We need a core sheet for a magnet rotor, 1,440,000 a year. The core is 120 mm long and sits on a 45 mm js6 shaft seat with a keyway 6 mm wide and 2.3 mm deep. It passes 71.6 N m at peak and turns at up to 3000 r/min.

Sixteen arc magnets are bonded to its outside in two rows of eight, with an inside radius of 41.5 mm. Each spans 42.5° of its 45° pole. To cancel cogging, the front row is turned 3.75° one way from the keyway and the rear row 3.75° the other way. The magnets must find these places without a fixture.

I want one sheet for the whole core and one straight keyway. Each row's half of the core is handled as one pack, and our oven reaches 300 °C. Low inertia is welcome.

One sheet can serve both rows if it is not symmetrical. I put the keying tab 3.75 degrees off a magnet rib. Turned over, the second pack has its ribs 3.75 degrees the other way, which makes the 7.5 degrees between the rows.

The sheet is stamped from 0.5 mm M400-50A in a progressive die. Eight ribs, 1.6 mm wide and 0.8 mm high, stand on the 83 mm outside. The gap between two magnets is 1.8 mm there, so the ribs place them closely.

The bore is punched to 44.94 ± 0.04 mm, which leaves 0.012 to 0.108 mm of grip. At 300 °C it opens by about 0.15 mm, so the pack drops on freely. The 5.9 mm tab backs up the grip.

Four notches under the magnets take the weld beads below the surface. Eight 8 mm holes remove about 0.37 kg from the core, and they still line up when the sheet is turned over.

CAD program (build123d, mm):

```python
"""Rotor lamination. The ribs lie half the skew off the tab, so that the second pack, turned over, is skewed against the first.

Each pack is welded along the notches under its magnets."""

from build123d import *

SHEET_T = 0.5
POLES, SKEW = 8, 7.5
CORE_D, CORE_SEAT_D, CORE_GRIP, CORE_RIB, CORE_TAB = 83, 45, 0.06, (1.6, 0.8), (5.9, 2)
CORE_HOLE_D, CORE_HOLE_R, CORE_NOTCH, CORE_WELDS = 8, 32, (2, 0.6), 4

bore = (CORE_SEAT_D - CORE_GRIP) / 2
with BuildPart() as sheet:
    with BuildSketch():
        Circle(CORE_D / 2)
        with PolarLocations(CORE_D / 2, POLES, SKEW / 2):
            Rectangle(2 * CORE_RIB[1], CORE_RIB[0])
        with PolarLocations(CORE_D / 2, CORE_WELDS, SKEW / 2 + 180 / POLES):
            Rectangle(2 * CORE_NOTCH[1], CORE_NOTCH[0], mode=Mode.SUBTRACT)
        with PolarLocations(CORE_HOLE_R, POLES, 180 / POLES):
            Circle(CORE_HOLE_D / 2, mode=Mode.SUBTRACT)
        Circle(bore, mode=Mode.SUBTRACT)
        with Locations((0, -CORE_SEAT_D / 2)):
            Rectangle(CORE_TAB[0], 2 * CORE_TAB[1])
    extrude(amount=SHEET_T)

result = sheet.part
```
